This part carries a robot arm on a welding table and lets its supply cable in. Heights are from the table, angles from the cable side.
- Table: four M8 bolts with 16 mm washers at 45°, 135°, 225° and 315°, and two 8 mm pins at 120° and 300°, all on a 132 mm circle.
- Arm: its flange meets the base at 94 mm, with a recess 76 mm across and 3 mm deep. A 3 mm key pin stands 40.7 mm out at 0°.
- A clamp grips a rim 92 mm across, 2.3 mm thick at its edge and 3 mm at an 87 mm neck that ends 5.5 mm below the face. A rubber ring seals on 113 mm just below.
- Cable: M12 × 1.5 gland, 11 mm up at 0°. Two M4 earth lugs inside.
- The underside is closed by a screwed cover.
- Load: 150 N m, bending or twisting. IP54.
- 5,000 a year. Castings cannot be aged in house.

Nearly every interface is round and on one axis, so I turn the base from 6061-T6, which arrives aged, and mill the rest. A cone runs from the clamp down to a foot 149 mm across, just enough to surround the bolt circle.

The bolts stand on an 18 mm thick foot, in four pockets open to the outside. Their 8.5 mm nose radius takes the 16 mm washers.

Inside, a 96 mm bore narrows to 70 mm under the arm. The weakest ring, 87 mm outside and 70 mm inside, sees 150,000 / 37,500 = 4 MPa, so the clamp rim and not bending sets the sizes there. Four lobes, 26 mm high, widen the hollow between the bolts. They give room for the cable and the earth lugs, and leave 8.5 mm of wall at the gland, of which its flat seat takes 1 mm. The cone thins the wall to 6.5 mm at the top of the lobes, and the cover's recess thins it to 4.7 mm at the table.

A stepped recess underneath holds the cover clear of the table, with a ledge for its seal.

CAD program (build123d, mm):

```python
"""Base."""

import math
from collections import namedtuple
from types import SimpleNamespace
from build123d import *

SHOULDER_HEIGHT, UPPER_LENGTH, FOREARM_LENGTH = 162.5, 425, 392.2
UPPER_OFFSET, FOREARM_SETBACK = 138, 131
WRIST_1_OFFSET, WRIST_2_OFFSET, FLANGE_OFFSET = 133.3, 99.7, 99.6
POSE = {"base": 0, "shoulder": 33.5, "elbow": 52, "wrist 1": 11, "wrist 2": 127.5, "wrist 3": -60}  # from the upright arm
SLIP = 0.02
LEAD_IN = 0.4
PITCH = {2: 0.4, 2.5: 0.45, 3: 0.5, 4: 0.7, 5: 0.8, 6: 1, 8: 1.25}
DRILL_POINT = 140
BOARD_T, SLIDE_RING_T = 1.6, 0.5
VEE_TIP, VEE_ROOT, VEE_HEIGHT, NECK_WIDTH = 2.3, 3, 2.5, 5.5
PILOT_HEIGHT = 2.5
PILOT_WALL = 3
BAND_LAND = 1.5  # beyond a large clamp its rubber ring seals on a closed land, and stands on a shoulder
VEE = SimpleNamespace(pilot_r=38, key_r=40.7, neck_r=43.5, screw_r=50, clamp_r=56.5, band_r=58.3)


class Module(SimpleNamespace):
    """Sizes of a joint. Z runs from the output to the cap, X into the side port, and the two axes cross at the origin."""

    def __init__(self, **sizes):
        super().__init__(**sizes)
        self.mouth = self.band_edge + SLIDE_RING_T
        self.inner_race = self.spline + self.spline_w
        self.outer_race = self.inner_race + self.race_step
        self.hat = self.outer_race + self.race_w
        self.end_plate = self.hat + self.hat_t
        self.shoulder = self.end_plate + self.end_plate_t
        self.web = self.shoulder + self.web_t
        self.stack_top = self.stack + self.stack_w
        self.bush_top = self.sleeve_top + BUSH_PROUD
        self.pin_head = self.bush_top + 0.5
        self.spring = self.pin_head - self.pin_length - self.shoulder
        self.star = self.pin_head + self.pin_head_h + 1
        self.collar = self.star - self.friction_t - self.clutch_t
        self.clip = self.star + self.star_t + self.friction_t
        self.hub_top = self.motor_ring + self.ring_w - RING_WEB
        self.plate = self.motor_ring + self.head_h
        self.plate_top = self.plate + self.plate_t
        self.tube_top = self.plate_top + OUTPUT_TRACK + RING_HUB_W
        self.board = self.plate_top + BOARD_STANDOFF
        self.board_top = self.board + BOARD_T
        self.front_bearing = self.spline - self.bearing_w
        self.bearing_lip = self.end_plate - 1
        self.rear_bearing = self.bearing_lip - self.bearing_w
        self.bearing_hub = self.rear_bearing - self.bore_clip.thickness - CLIP_EDGE
        self.tube_shoulder = self.front_bearing - PRELOAD_T
        self.tube_foot = self.tube_shoulder - self.tube_seat

    __hash__ = object.__hash__


BOARD_STANDOFF = 8
SnapRing = namedtuple("SnapRing", "thickness width depth")  # without lugs; depth is that of its groove
CLIP_EDGE = 2
BUSH_PROUD = 1
PRELOAD_T = 1.5
RING_WEB = 1.5
RING_HUB_W = 3
OUTPUT_TRACK = 3.5
LARGE = Module(
    name="Large", radius=58, port_r=57.5, port=64, blend=5, face=-68.5, band_edge=-62.7, band_skirt=NECK_WIDTH + BAND_LAND, rim=35.5, slant=21,
    top=61, tilt=10, crown=10, cap_draft=1.5, cap_wall=2.5, posts=(45, 135, 225, 315), post_r=48, post_screw=3, cap_standoffs=(18, 6, 6, 18),
    bore_r=55, floor=-65.5, web_t=4, rib_w=8, pin_rib_w=20, rib_top=2, sleeve_r=45.5, sleeve_top=13, window=(6, 30, 22),  # housing
    spline=-54, spline_w=12, spline_r=42.5, teeth_r=32, race_step=2, race_w=20, race_r=44, hat_t=3, end_plate_t=5,  # size 25 gear
    screw=4, gear_screw_r=51, gear_screws=12, gear_screw_length=35, output_screw_r=38.5, output_screws=12, output_screw_length=25,
    journal_r=12.5, bearing_r=18.5, bearing_w=7, ball_r=14.4, seal_r=16, seal_w=4, cam_seat_r=14, shaft_bore_r=9.5, press=0.025,
    bore_clip=SnapRing(1.2, 2.3, 0.5),
    tube_r=9, tube_bore_r=6.5, tube_end_r=8.5, tube_seat=9, tube_bearing=("6703", 11.5, 4), preload_strip=0.5, preload_newtons=70,
    stator_r=42.5, rotor_r=26.5, rotor_bore_r=21, stack=-7, stack_w=18, end_turn=3,
    star_seat_r=17.5, star_r=43.5, star_t=2, star_ring_r=23.5, star_blend=28, star_hole_r=27, star_hole_d=8,
    clip_t=1.5, clip_depth=1, collar_r=22.5, friction_t=0.5, clutch_t=4.5, clutch_free=7.7, clutch_strip=0.9, clutch_newtons=450,
    pin_angle=90, pin_r=47.5, pin_d=6, pin_head_d=17, pin_head_h=2, pin_length=18.5, pin_vent=2, stroke=3, spring_free=13, spring_wire=0.4,
    solenoid_r=46, solenoid_d=15, solenoid_h=18, nose=(8, 0.75), plunger_d=3,
    motor_ring=22, ring_r=20, ring_w=4, ring_screw_r=13.5, head_h=5, head_angle=200, lead_angle=270,
    plate_r=53, plate_t=3, board_r=52, notch_r=40.5, notch_w=17.5, bus_d=2.6, relief_h=14, fence_w=30, bus_sockets=((20, 0, 0), (37, 163, 343)),
)
SMALL = Module(
    name="Small", radius=38, port_r=37.5, port=47.4, blend=7, face=-52.3, band_edge=-44.8, band_skirt=0, rim=23.5, slant=19,
    top=52, tilt=5, crown=10, cap_draft=3.5, cap_wall=2, posts=(60, 180, 300), post_r=30, post_screw=2.5, cap_standoffs=(14, 14, 14),
    bore_r=35, floor=-44.8, web_t=3, rib_w=6.5, pin_rib_w=22, rib_top=2, sleeve_r=27.5, sleeve_top=6.5, window=(6, 22, 14),  # housing
    spline=-36.5, spline_w=7, spline_r=25, teeth_r=18, race_step=1.5, race_w=14.5, race_r=27, hat_t=2, end_plate_t=3,  # size 14 gear
    screw=3, gear_screw_r=32, gear_screws=8, gear_screw_length=25, output_screw_r=22, output_screws=8, output_screw_length=16,
    journal_r=7.5, bearing_r=12, bearing_w=5, ball_r=8.95, seal_r=10.5, seal_w=2, cam_seat_r=8.5, shaft_bore_r=5.5, press=0.02,
    bore_clip=SnapRing(1, 1.75, 0.3),
    tube_r=5, tube_bore_r=3, tube_end_r=4.5, tube_seat=7, tube_bearing=("679", 7, 3), preload_strip=0.3, preload_newtons=35,
    stator_r=25, rotor_r=15, rotor_bore_r=12, stack=-5, stack_w=10, end_turn=2.5,
    star_seat_r=10, star_r=26.1, star_t=1.2, star_ring_r=14.5, star_blend=20, star_hole_r=16, star_hole_d=5,
    clip_t=1.2, clip_depth=0.5, collar_r=13.5, friction_t=0.5, clutch_t=3.5, clutch_free=5.5, clutch_strip=0.45, clutch_newtons=125,
    pin_angle=135, pin_r=29, pin_d=4, pin_head_d=13, pin_head_h=1.5, pin_length=11.5, pin_vent=1.5, stroke=2.5, spring_free=8.7, spring_wire=0.25,
    solenoid_r=28, solenoid_d=10, solenoid_h=14, nose=(5, 0.5), plunger_d=2,
    motor_ring=14, ring_r=13, ring_w=3, ring_screw_r=7.6, head_h=3.5, head_angle=215, lead_angle=270,
    plate_r=33.5, plate_t=2.5, board_r=33.5, notch_r=26, notch_w=9, bus_d=1.9, relief_h=16, fence_w=12, bus_sockets=((27, 324, 90), (22.5, 100, 340)),
)
LONG_PORT = WRIST_1_OFFSET - UPPER_OFFSET + FOREARM_SETBACK + SMALL.face  # wrist 2 stands off on a longer neck
BASE_R, BASE_TOP_R, BASE_FOOT, BASE_BOLT_R, BASE_BOLT_HOLE = 74.5, LARGE.port_r, 18, 66, 8.5
BASE_FACE = SHOULDER_HEIGHT + LARGE.face
BASE_POCKET_R, BASE_POCKET_AT, BASE_POCKET_FLARE = 8.5, BASE_BOLT_R, 50  # seats an ISO 7089 M8 washer
BASE_ROOM_R, BASE_ROOM_HEIGHT, BASE_LOBE_R, BASE_LOBE_AT, BASE_LOBE_HEIGHT = 48, 80, 30, 36, 26
COVER_R = 59
COVER_SEAT = 2.2
COVER_PLAY = 0.3
COVER_SCREW_R = 54.5
BASE_GASKET_W = 3.5
BASE_GASKET_GAP = 1.4
GLAND_HEIGHT, GLAND_SEAT = 11, 73.5
EARTH_R = 58
ELBOW_PORT = 60
ELBOW_FACE = FOREARM_SETBACK + LARGE.face
SENSOR_BACK = -FLANGE_OFFSET - SMALL.face
ORIGIN, FLIP = Location(), Rot(180, 0, 0)


def frame(origin, x, z):
    return Plane(origin, x_dir=x, z_dir=z).location


def up(z):
    return Pos(0, 0, z)


def turn(angle):
    return Rot(0, 0, angle)


def polar(r, angle, z=0):
    return turn(angle) * Pos(r, 0, z)


def circle_of(count, r, z, first=None):
    """Evenly spaced places; the first stands half a step from X unless it is given."""
    return [polar(r, (180 / count if first is None else first) + k * 360 / count, z) for k in range(count)]


def radial(place):
    return place * Rot(0, 90, 0)


def side_port(x):
    """A connection on a housing's side: Z points out of the port, X to its key."""
    return radial(Pos(x, 0, 0))


def next_wrist(joint, distance, angle):
    return joint * up(-distance) * turn(angle) * frame((0, 0, 0), (0, 0, 1), (1, 0, 0))


def slope(angle):
    return math.tan(math.radians(angle))


J1 = up(SHOULDER_HEIGHT) * turn(POSE["base"] - 90)
J2 = J1 * frame((UPPER_OFFSET, 0, 0), (0, 0, 1), (1, 0, 0)) * turn(POSE["shoulder"])
J3 = J2 * Pos(UPPER_LENGTH, 0, 0) * turn(180)
ELBOW = J3 * up(-FOREARM_SETBACK) * turn(180 + POSE["elbow"])
J4 = ELBOW * Pos(FOREARM_LENGTH, 0, 0) * Rot(0, 180, 0)
J5 = next_wrist(J4, LONG_PORT - SMALL.face, POSE["wrist 1"])
J6 = next_wrist(J5, WRIST_2_OFFSET, POSE["wrist 2"])
FLANGE = J6 * up(-FLANGE_OFFSET) * turn(POSE["wrist 3"]) * FLIP
ELBOW_PORTS = [up(ELBOW_FACE), side_port(ELBOW_PORT + NECK_WIDTH) * turn(180)]
CLAMPED = [up(BASE_FACE), *(j * side_port(LARGE.port + NECK_WIDTH) for j in (J1, J2, J3)), ELBOW * ELBOW_PORTS[0]]
SENSOR_PORT = up(SENSOR_BACK) * FLIP
SCREWED = [J4 * side_port(SMALL.port), J5 * side_port(LONG_PORT), J6 * side_port(SMALL.port), FLANGE * SENSOR_PORT]
LARGE.joints, LARGE.outputs = [J1, J2, J3], [CLAMPED[k] * up(-LARGE.face) for k in (0, 1, 4)]
SMALL.joints, SMALL.outputs = [J4, J5, J6], [port * up(-SMALL.face) for port in SCREWED[1:]]
LARGE.turning_ports, SMALL.turning_ports = [J1], [J5, J6]  # housings with another joint right at the side port
Holes = namedtuple("Holes", "name places kind d depth through pitch", defaults=(False, None))


def outline(points):
    """A sketch through (u, v) corners; a third number rounds that corner."""
    with BuildSketch() as sketch:
        with BuildLine():
            Polyline(*[p[:2] for p in points], close=True)
        make_face()
        for u, v, r in (p for p in points if len(p) == 3):
            fillet(sketch.vertices().sort_by_distance((u, v, 0))[0], r)
    return sketch.sketch


def spin(points, at=ORIGIN, mode=Mode.ADD):
    """Revolves (radius, z) corners about the Z axis of a place."""
    revolve(at * Plane.XZ.location * outline(points), at.z_axis, mode=mode)


def prism(sketch, z0, z1, at=ORIGIN, mode=Mode.ADD):
    extrude(at * up(z0) * sketch, z1 - z0, dir=at.z_axis.direction, mode=mode)


def ring(r0, r1, z0, z1):
    return [(r0, z0), (r1, z0), (r1, z1), (r0, z1)]


def tap_drill(holes):
    """Pitch, core diameter and drilled depth of tapped holes."""
    pitch = holes.pitch or PITCH[holes.d]
    return pitch, round(holes.d - pitch, 2), holes.depth + (0 if holes.through else 2 * pitch)


def drill(*groups):
    for holes in groups:
        r, depth = holes.d / 2, holes.depth
        corners = [(0, 0), (r, 0), (r - depth * (holes.kind == "sink"), -depth)]
        if holes.kind == "tap" and not holes.through:
            _, core, depth = tap_drill(holes)
            r = core / 2
            corners += [(r, -holes.depth), (r, -depth)]
        pointed = holes.kind in ("drill", "ream", "tap") and not holes.through
        corners.append((0, -depth - pointed * r / slope(DRILL_POINT / 2)))
        cutter = turned(corners)
        add([place * turn(45) * cutter for place in holes.places], mode=Mode.SUBTRACT)


def turned(points, *holes):
    with BuildPart() as part:
        spin(points)
        drill(*holes)
    return part.part


def from_below(places):
    return [place * FLIP for place in places]


def vee_rim(vee, face, way):
    """From the mating face over the V rim to the back of its neck; way is the side on which the metal lies."""
    tip = vee.neck_r + VEE_HEIGHT
    return [(tip, face), (tip, face + way * VEE_TIP), (vee.neck_r, face + way * VEE_ROOT), (vee.neck_r, face + way * NECK_WIDTH)]


def vee_pilot(vee, face):
    r, top = vee.pilot_r - SLIP, face + PILOT_HEIGHT
    return [(vee.pilot_r - PILOT_WALL, top), (r - LEAD_IN, top), (r, top - LEAD_IN), (r, face)]


def band_land(face, shoulder_r):
    """From the back of a large V rim's neck over the rubber ring's land, and up its shoulder."""
    back = face - NECK_WIDTH
    return [(VEE.clamp_r, back), (VEE.clamp_r, back - BAND_LAND), (shoulder_r, back - BAND_LAND)]


def vee_key(vee, *ports, play=0):
    return Holes("key pin", [port * Pos(vee.key_r, 0, 0) for port in ports], "ream", 3 + play, 5)


def base_outside():
    return [*vee_pilot(VEE, BASE_FACE), *vee_rim(VEE, BASE_FACE, -1), *band_land(BASE_FACE, BASE_TOP_R), (BASE_R, BASE_FOOT, 10), (BASE_R, 0)]


def base_room():
    throat = VEE.pilot_r - PILOT_WALL
    return [(BASE_ROOM_R, 0), (BASE_ROOM_R, BASE_ROOM_HEIGHT, 5), (throat, BASE_ROOM_HEIGHT), (throat, BASE_FACE + PILOT_HEIGHT)]


def base_pocket():
    """A V with a round nose, open outward, about the X axis."""
    apex, reach = BASE_POCKET_AT - BASE_POCKET_R / math.sin(math.radians(BASE_POCKET_FLARE)), 22
    return [(apex + reach, reach * slope(BASE_POCKET_FLARE)), (apex, 0, BASE_POCKET_R), (apex + reach, -reach * slope(BASE_POCKET_FLARE))]


EARTH, SCREEN = from_below(circle_of(2, EARTH_R, BASE_LOBE_HEIGHT))


def lobed(middle_r, lobe_r, corner=0):
    """The outline of the base's hollow, or one that runs round it."""
    with BuildSketch() as sketch:
        Circle(middle_r)
        with Locations(*(place * turn(180) for place in circle_of(4, BASE_LOBE_AT, 0, 0))):
            Circle(lobe_r)
        if corner:
            fillet([v for v in sketch.vertices() if abs(math.hypot(v.X, v.Y) - middle_r) < 0.001], corner)
    return sketch.sketch


def cover_sketch(inset=0):
    return lobed(COVER_R - inset, BASE_LOBE_R + BASE_GASKET_W + COVER_PLAY - inset, 3 + inset)


def base_gasket_sketch(inset=0):
    return lobed(BASE_ROOM_R + BASE_GASKET_W - inset, BASE_LOBE_R + BASE_GASKET_W - inset, 3 + inset)


def cover_screws(z):
    return from_below(circle_of(4, COVER_SCREW_R, z))


def base_holes():
    return SimpleNamespace(
        under=[Holes("M8 bolts", from_below(circle_of(4, BASE_BOLT_R, 0)), "drill", BASE_BOLT_HOLE, BASE_FOOT, True),
               Holes("locating pins", from_below(circle_of(2, BASE_BOLT_R, 0, 120)), "ream", 8, 10), Holes("earth screws", [EARTH, SCREEN], "tap", 4, 8.5),
               Holes("cover screws", cover_screws(COVER_SEAT), "tap", 3, 7)],
        key=[vee_key(VEE, up(BASE_FACE))],
        gland=[Holes("gland seat", [radial(Pos(BASE_R, 0, GLAND_HEIGHT))], "flat", 18, BASE_R - GLAND_SEAT),
               Holes("gland", [radial(Pos(GLAND_SEAT, 0, GLAND_HEIGHT))], "tap", 12, 9, True, 1.5)])


holes = base_holes()
with BuildPart() as base:
    spin([*base_outside(), *base_room()[:-1]])
    for place in circle_of(4, 0, 0):
        prism(outline(base_pocket()), BASE_FOOT, BASE_FACE, place, Mode.SUBTRACT)
    for place in circle_of(4, BASE_LOBE_AT, 0, 0):
        spin(ring(0, BASE_LOBE_R, 0, BASE_LOBE_HEIGHT), place * turn(180), Mode.SUBTRACT)
    prism(cover_sketch(), 0, COVER_SEAT, mode=Mode.SUBTRACT)
    prism(base_gasket_sketch(), 0, COVER_SEAT + BASE_GASKET_GAP, mode=Mode.SUBTRACT)
    drill(*holes.under, *holes.key, *holes.gland)

result = base.part
```
